This shaft drives a crawler's track wheel and carries the arm that swings round it; a 6 mm sensor rod passes along its axis. Distances run outboard from the first bearing's inboard face. Fixed 20 mm bearings sit at 0–12 and 38–50, a pulley with a 6 mm key at 62–82, and the arm's 20 mm bearing at 94–106. A 17 mm wheel hub with a 5 mm key sits at 121–143, a 17 mm bearing at 154–164, and an M15 x 1 lock nut, 8.6 long, follows. Rings fill the gaps. There is 7 mm of room inboard, in a 36 mm bore, and the shaft must end before 174. It sees 500 N at 72, 1000 N at 100 and 280 N at 138, with 17 Nm of torque. Seawater is one seal away. Eight a year.

Bending decides the shaft. About the second bearing's middle, at 44 mm, the loads add up to 1000 × 56 + 280 × 94 + 500 × 28 = 96 Nm. A 20 mm shaft with an 8 mm bore has 765 mm³, which gives 126 MPa. Stainless 316 yields at about 205 and survives a leaking seal.

It is turned between chuck and centre, 179 mm long, and drilled from both ends, since the bore is long and narrow. A 26 mm head, 6 mm thick, stops the first bearing. From there the nut clamps rings, bearings, pulley and hub as one stack. The step from 20 to 17 mm lies 1 mm short of the wheel hub, inside the ring before it, so the clamping force goes through the stack and not into the step.

Bearing seats are ground 0.01 under size. Both keyways are closed slots 18 mm long; under the smaller one 1.5 mm of wall is left to the bore.

The model, in CadQuery:

```python
"""Track shaft. Hollow, for the potentiometer's rod; its end is threaded M15 x 1 for a bearing lock nut. The wheel's keyway is cut in the 17 mm seat,
so that the 20 mm O-rings inside the rings pass over it untouched.

z = 0 is the head's inboard face, 6 mm inboard of the first bearing's; z points outboard. HOUSING_X, PULLEY_X, SHAFT_END and the like are distances
from the vehicle's centre plane, where the first bearing's inboard face lies at 188.
"""

import cadquery as cq

KEY_IN_SHAFT = {4: 2.5, 5: 3, 6: 3.5}
LEAD = 0.5  # lead-in chamfer
WHEEL_WEB = 10
FLIPPER_X = 326
PULLEY_W = 20
PULLEY_X = {"swing": 276, "track": 250}
BEARINGS = {"6004": (20, 42, 12, 27), "6003": (17, 35, 10, 22.8), "6805": (25, 37, 7, 28.8), "6904": (20, 37, 9, 24.8)}  # bore, outside, width, inner ring
SHAFT_D = BEARINGS["6004"][0]
SHAFT_BORE, SHAFT_HEAD_D, SHAFT_KEY, WHEEL_KEY, SHAFT_KEY_L = 8, 26, 6, 5, 18
HOUSING_X = 182
COVER_PILOT = 6
WHEEL_HUB_L = 22
WHEEL_WASHER_L = 11
SHAFT_END = 361
NUT_D = 15
STUB_D = BEARINGS["6003"][0]
WHEEL_OUT = FLIPPER_X + WHEEL_WEB / 2
WHEEL_IN = WHEEL_OUT - WHEEL_HUB_L
SHAFT_STEP = WHEEL_IN - 1  # inside the ring before the wheel hub, so that the nut clamps all that sits on the shaft
CAP_BEARING_X = WHEEL_OUT + WHEEL_WASHER_L
NUT_X = CAP_BEARING_X + BEARINGS["6003"][2]
SHAFT_KEY_FLOOR, WHEEL_KEY_FLOOR = SHAFT_D / 2 - KEY_IN_SHAFT[SHAFT_KEY], STUB_D / 2 - KEY_IN_SHAFT[WHEEL_KEY]
SHAFT_SEATS = [BEARINGS[size][0] - 0.01 for size in ("6004", "6003")]  # ground g6
SHAFT_KEY_X, WHEEL_KEY_X = PULLEY_X["track"] + PULLEY_W / 2, WHEEL_IN + WHEEL_HUB_L / 2


def half_section(*corners):
    """Half section of a turned piece; a corner is (diameter, z) or (diameter, z, chamfer)."""
    points, outline = [cq.Vector(d / 2, z) for d, z, *_ in corners], []
    for k, (point, (_, _, *edge)) in enumerate(zip(points, corners)):
        beside = (points[k - 1], points[(k + 1) % len(points)])
        outline += [point + (other - point).normalized() * edge[0] for other in beside] if edge else [point]
    return cq.Workplane("XZ").polyline(outline).close()


step, thread, end, (big, small) = SHAFT_STEP - HOUSING_X, NUT_X - 2 - HOUSING_X, SHAFT_END - HOUSING_X, SHAFT_SEATS
shaft = half_section(
    (SHAFT_BORE, 0, LEAD), (SHAFT_HEAD_D, 0, LEAD), (SHAFT_HEAD_D, COVER_PILOT), (big, COVER_PILOT), (big, step, 1),
    (small, step), (small, thread, LEAD), (NUT_D, thread), (NUT_D, end, 0.8), (SHAFT_BORE, end, LEAD),
).revolve(360, (0, 0, 0), (0, 1, 0))
for x, width, floor in ((SHAFT_KEY_X, SHAFT_KEY, SHAFT_KEY_FLOOR), (WHEEL_KEY_X, WHEEL_KEY, WHEEL_KEY_FLOOR)):
    keyway = cq.Workplane("YZ", origin=(floor, 0, x - HOUSING_X)).slot2D(SHAFT_KEY_L, width, 90).extrude(SHAFT_D)  # DIN 6885
    shaft = shaft.cut(keyway)

result = shaft
```
